We need a captive clamping screw, 400,000 a year, for a slim rail terminal. It turns in place while a steel yoke with an M3 x 0.5 thread climbs it; its tip presses on a copper bar.

Depths are from the mouth of its plastic well. The well is 4.35 mm in diameter down to 2.7 mm. A chamber 4.96 mm wide follows to 4.15 mm, then a 3.3 mm neck to 5.15 mm. The bar's top is at 13 mm. The housing is open along one side during assembly, so the screw is laid in sideways.

At its lowest, the yoke's thread ends 1.6 mm above the bar. There the screw must turn free, not jam, when a fitter keeps undoing it.

Drivers are a 0.8 x 4 mm blade and a T15 bit. Torque is 0.5 Nm, 0.8 at most, which gives about 1,000 N at 0.5. The head stays below the mouth.

Since the screw is laid in from the side, it can carry a collar wider than the well. The collar is 4.75 mm in diameter and 0.8 mm thick and sits in the chamber. With the tip on the bar it can still rise 0.6 mm before it meets the chamber's roof, and it can never leave.

That 0.6 mm also solves the jamming. The last 1 mm of the shank is a plain tip, 2.3 mm in diameter. With the screw raised, the tip spans up to 1.6 mm above the bar, just where the lowered yoke's thread ends, so the thread lets go.

The shank is 8.9 mm long below the collar. The head is 4.1 mm in diameter and stays at least 0.7 mm below the mouth. It has a T15 socket 1.6 mm deep and a slot 0.9 mm wide.

Cold heading in 23MnB4 forms head and collar without cutting; the thread is then rolled. At 1,000 N the rounded end of the tip, 1.9 mm in diameter, carries about 350 MPa.

The model, in build123d:

```python
"""Line screw. Origin under the collar, Z up toward the head; with the tip on the bar, the origin lies 4.1 mm below the well's mouth."""

from build123d import *

BAR_DEPTH = (14, 14, 12.2)  # from a well's mouth to the underside of its bar
WELL_DEPTH = 2.7
THREAD = 3
TIP_D, TIP_L = 2.3, 1  # the open yoke runs off the thread onto this plain tip, and the screw turns free
HEAD_D, HEAD_H, SLOT_W, SLOT_DEPTH = 4.1, 2, 0.9, 0.9
SOCKET_D, SOCKET_CORE, SOCKET_DEPTH = 3.35, 2.4, 1.6
COLLAR_D, COLLAR_H, END_PLAY = 4.75, 0.8, 0.6  # keeps the screw captive
COLLAR_DEPTH = WELL_DEPTH + END_PLAY + COLLAR_H
BAR_T = 1


def profile(points, radius=0):
    """A face on the XY plane; corners without a radius of their own take the one given."""
    with BuildSketch() as sketch:
        Polygon(*[p[:2] for p in points], align=None)
        for x, y, *own in points:
            if r := own[0] if own else radius:
                fillet(sketch.vertices().sort_by_distance((x, y))[0], r)
    face = sketch.face()
    return face if face.normal_at().Z > 0 else -face


def socket():
    """Six lobes, as arcs."""
    mean = (SOCKET_D + SOCKET_CORE) / 4
    with BuildSketch() as lobes:
        with BuildLine():
            for k in range(6):
                for middle, half, r in ((60 * k, 11, SOCKET_D / 2), (60 * k + 30, 19, SOCKET_CORE / 2)):
                    ThreePointArc(*[Vector(d, 0).rotate(Axis.Z, middle + a) for d, a in ((mean, -half), (r, 0), (mean, half))])
        make_face()
    return lobes.face()


def shank_length(tier):
    return BAR_DEPTH[tier] - BAR_T - COLLAR_DEPTH


def screw_section(length, shank=THREAD):
    top = COLLAR_H + HEAD_H
    return [(0, -length), (TIP_D / 2, -length, 0.2), (TIP_D / 2, TIP_L - length), (shank / 2, TIP_L - length + (shank - TIP_D) / 2),
            (shank / 2, 0, 0.1), (COLLAR_D / 2, 0, 0.15), (COLLAR_D / 2, COLLAR_H, 0.1), (HEAD_D / 2, COLLAR_H), (HEAD_D / 2, top, 0.3), (0, top)]


length = shank_length(0)

lobes = socket()
with BuildPart() as screw:
    with BuildSketch(Plane.XZ):
        add(profile(screw_section(length)))
    revolve(axis=Axis.Z)
    with BuildSketch(Plane.XY.offset(COLLAR_H + HEAD_H)):
        add(lobes)
    extrude(amount=-SOCKET_DEPTH, mode=Mode.SUBTRACT)
    with Locations((0, 0, COLLAR_H + HEAD_H)):
        Box(COLLAR_D, SLOT_W, 2 * SLOT_DEPTH, mode=Mode.SUBTRACT)

result = screw.part
```
